Please design the front housing of a small vacuum actuator, 200 a year. Measure from its front face, on the screw axis.

- A shank with a 10.23 mm tail is pressed in from behind, 6 mm deep. Its 13 mm flange lies behind that. Thrust may push it rearward with 100 N.
- A 13 mm disc travels between 7.45 and 42.45 mm.
- The rear block, 20 mm square, starts at 40 mm and has a 17 mm register, 1.7 mm deep. Two M2 screws enter it from our side at x = -8, z = ±8. Two M1.6 screws come from it at x = 7.5, z = ±7.5.
- The customer's stage uses four M2 screws on a 15 mm square in the front face.
- On the -x side sits a flush scale, 38.8 x 10 x 1 mm, showing the disc. A countersunk M2 screw at 3.8 mm, z = 0, holds it.
- On +x, a flag 3.85 mm wide slides 7.7 mm from the axis, its 1 mm tongue reaching the disc. A circuit board covers it, with M2 screws at 13 and 31 mm, z = 4.3, and an optical sensor underneath at 7.8 mm. An M2 cover screw enters at 14 mm, z = -4.8.

The part has to hold the shank and the rear block on one axis, so the 10.2 mm seat, the 13.5 mm cavity and the 16.96 mm spigot are cut in one holding. It is milled from larger 6061 bar to 20 mm square, to match the block, and left bare for vacuum.

The cavity gives the disc 0.25 mm all round. Two corner reliefs, 30 mm long and 4 mm deep, let a driver reach the M2 screws at the rear and leave 5 mm ears at both ends. Between relief and cavity the wall is 0.75 mm, so the cavity cannot grow much.

The flag gets a 4 mm channel with a 2 mm slot in its floor for the tongue. Three pads, 0.8 mm high, keep the board's copper off the metal. The board's screw holes run through into the cavity, so they trap no air. The blind holes at x = 7.5 and the scale's hole, which the shank closes, need vented screws. A 5 mm wide window behind the scale shows the disc.

The model, in CadQuery:

```python
"""Front body."""

import cadquery as cq

TRAVEL, OVERTRAVEL = 25, 1
EDGE = 0.3  # edge break and lead-in
COARSE = {1.6: 0.35, 2: 0.4, 3: 0.5}  # ISO 261 pitches
CLEARANCE = {1.6: 1.8, 2: 2.2}  # ISO 273, medium and fine
M2 = 2
M1_6 = 1.6
SIDE, BODY_L, BODY_CORNER = 20, 40, 1
HALF = SIDE / 2
EAR_L, RELIEF_W, RELIEF_DEPTH, RELIEF_R = 5, 5.5, 4, 1.6
FACE_HOLE_PITCH, FACE_HOLE_MOUTH = 15, 2.7
FACE_HOLES = [(i * FACE_HOLE_PITCH / 2, k * FACE_HOLE_PITCH / 2) for i in (-1, 1) for k in (-1, 1)]
EAR_SCREW_PITCH = 16
EAR_SCREWS = [(-EAR_SCREW_PITCH / 2, k * EAR_SCREW_PITCH / 2) for k in (-1, 1)]  # a ball-end driver passes the front ear at 6 degrees
TIE_SCREWS = FACE_HOLES[2:]  # two more, from the rear on the cover side
TAP_DEPTH, TAP_DRILL_DEPTH = 4.5, 6  # blind holes
CAVITY_D = 13.5
SPIGOT_D, SPIGOT_L, SPIGOT_PLAY = 17, 1.5, 0.04
SEAT_D, SEAT_L = 10.2, 6  # the shank is pressed into it from the cavity
WINDOW_L, WINDOW_W, WINDOW_Z, WINDOW_DEPTH = 28.6, 5, 1, 4.4  # behind the slot of the scale
CHANNEL_W, CHANNEL_X, TONGUE_SLOT_W = 4, 7.7, 2  # the flag slides in the channel, on its floor
SENSOR_POCKET = (4, 6.5, 1.6)  # length, width and corner radius
PAD_D, PAD_H, THIRD_PAD = 4.2, 0.8, (21, -4.8)  # three pads keep the copper of the board off the housing
SCALE_Y, SCALE_W, SCALE_T, SCALE_R, SCALE_PLAY = 1, 10, 1, 2, 0.2
ZERO_Y = 34
MID_Y = ZERO_Y - TRAVEL / 2
SCALE_SCREW_Y, SCALE_HOLE_D = 3.8, 3.1
FLANGE_T = 1
SHANK_END = SEAT_L + FLANGE_T
DOG_H = 0.3
DOG_BITE = 0.15
STOP_GAP = 2 * DOG_H - DOG_BITE
DISC_Y = SHANK_END + STOP_GAP + OVERTRAVEL + TRAVEL
POINTER_W = 2 * (ZERO_Y - DISC_Y)
TRACK_W = 2
COVER_SCREWS = [(14, -4.8), (50.5, 4.8)]
BOARD_SCREWS = [(13, 4.3), (31, 4.3)]
BOARD_X, PADS = HALF + PAD_H, [*BOARD_SCREWS, THIRD_PAD]
FLAG_L = 5
VANE_L = 2.4
FLAG_Y = DISC_Y + POINTER_W + TRACK_W / 2
TONGUE_RUN, TONGUE_RUN_Y = TRAVEL + 2 * OVERTRAVEL + TRACK_W, FLAG_Y - TRAVEL / 2
SENSOR_SLIT = 0.3
SENSOR_LEAD = VANE_L + (OVERTRAVEL - SENSOR_SLIT) / 2
SENSOR_YS = [FLAG_Y - TRAVEL - SENSOR_LEAD, FLAG_Y + FLAG_L + SENSOR_LEAD]


def across(y):
    """The plane (x, z) at y; it faces the front."""
    return cq.Workplane("XZ", origin=(0, y, 0))


def beside(x):
    """The plane (y, z) at x; it faces the cover."""
    return cq.Workplane("YZ", origin=(x, 0, 0))


body = (
    cq.Workplane("XY")
    .box(SIDE, BODY_L, SIDE, centered=(True, False, True))
    .edges("|Y")
    .chamfer(BODY_CORNER)
    .faces("<Y or >Y")
    .edges()
    .chamfer(EDGE)
)

# Corner reliefs for the ear screws
for way in (-1, 1):
    relief = (
        cq.Workplane("XY", origin=(-HALF, BODY_L / 2, way * HALF))
        .rect(2 * RELIEF_W, BODY_L - 2 * EAR_L)
        .extrude(-way * RELIEF_DEPTH)
        .edges("|Z")
        .fillet(RELIEF_R)
    )
    rim = cq.selectors.BoxSelector(
        (-HALF, EAR_L - EDGE, way * HALF - 0.1),
        (-EDGE, BODY_L - EAR_L + EDGE, way * HALF + 0.1),
    )
    body = body.cut(relief).edges(rim).chamfer(EDGE)

# Spigot that centres the rear block
body = (
    body.union(across(BODY_L).circle((SPIGOT_D - SPIGOT_PLAY) / 2).extrude(-SPIGOT_L))
    .faces(">Y")
    .edges()
    .chamfer(EDGE)
)

# Seat of the shank, and the cavity
end = BODY_L + SPIGOT_L
body = body.cut(
    cq.Workplane("XY")
    .polyline([
        (0, 0),
        (SEAT_D / 2, 0),
        (SEAT_D / 2, SEAT_L - EDGE),
        (SEAT_D / 2 + EDGE, SEAT_L),
        (CAVITY_D / 2, SEAT_L),
        (CAVITY_D / 2, end - EDGE),
        (CAVITY_D / 2 + EDGE, end),
        (0, end),
    ])
    .close()
    .revolve(360, (0, 0, 0), (0, 1, 0))
)

# Recess and window of the scale
body = body.cut(
    beside(-HALF)
    .center(SCALE_Y - SCALE_PLAY + BODY_L, 0)
    .rect(2 * BODY_L, SCALE_W + 2 * SCALE_PLAY)
    .extrude(SCALE_T)
    .edges("|X")
    .fillet(SCALE_R + SCALE_PLAY)
)
body = body.cut(beside(-HALF).center(MID_Y, WINDOW_Z).slot2D(WINDOW_L, WINDOW_W).extrude(WINDOW_DEPTH))
body = (
    body.copyWorkplane(cq.Workplane("ZY", origin=(SCALE_T - HALF, 0, 0)))
    .pushPoints([(0, SCALE_SCREW_Y)])
    .cskHole(M2, SCALE_HOLE_D, 90, HALF - SCALE_T)
)

# Channel of the flag, with the pocket of the front sensor and the slot for the tongue
pocket_l, pocket_w, pocket_r = SENSOR_POCKET
body = body.cut(
    beside(CHANNEL_X)
    .center(SENSOR_YS[0], 0)
    .rect(pocket_l, pocket_w)
    .extrude(HALF)
    .edges("|X")
    .fillet(pocket_r)
)
body = body.cut(beside(CHANNEL_X).center(SENSOR_YS[0] + BODY_L / 2, 0).rect(BODY_L, CHANNEL_W).extrude(HALF))
body = body.cut(
    beside(0).center(TONGUE_RUN_Y, 0).slot2D(TONGUE_RUN + TONGUE_SLOT_W, TONGUE_SLOT_W).extrude(HALF)
)

# Pads of the board, and tapped holes that vent into the cavity
body = body.union(beside(HALF).pushPoints(PADS).circle(PAD_D / 2).extrude(PAD_H))
body = body.cut(
    beside(BOARD_X).pushPoints([*BOARD_SCREWS, COVER_SCREWS[0]]).circle(M2 / 2).extrude(-BOARD_X)
)

# Tapped holes of the front face; the two on the scale side run through the ears
body = (
    body.copyWorkplane(across(0))
    .pushPoints(FACE_HOLES[:2])
    .cskHole(M2, FACE_HOLE_MOUTH, 90, 2 * EAR_L)
    .copyWorkplane(across(0))
    .pushPoints(FACE_HOLES[2:])
    .cskHole(M2, FACE_HOLE_MOUTH, 90, TAP_DEPTH)
)
body = body.cut(
    across(0).pushPoints(FACE_HOLES[2:]).circle((M2 - COARSE[M2]) / 2).extrude(-TAP_DRILL_DEPTH)
)

# Holes for the ear screws and the tie screws
body = body.cut(across(BODY_L).pushPoints(EAR_SCREWS).circle(CLEARANCE[M2] / 2).extrude(2 * EAR_L))
body = body.cut(across(BODY_L).pushPoints(TIE_SCREWS).circle(M1_6 / 2).extrude(TAP_DEPTH))
body = body.cut(
    across(BODY_L).pushPoints(TIE_SCREWS).circle((M1_6 - COARSE[M1_6]) / 2).extrude(TAP_DRILL_DEPTH)
)

result = body
```
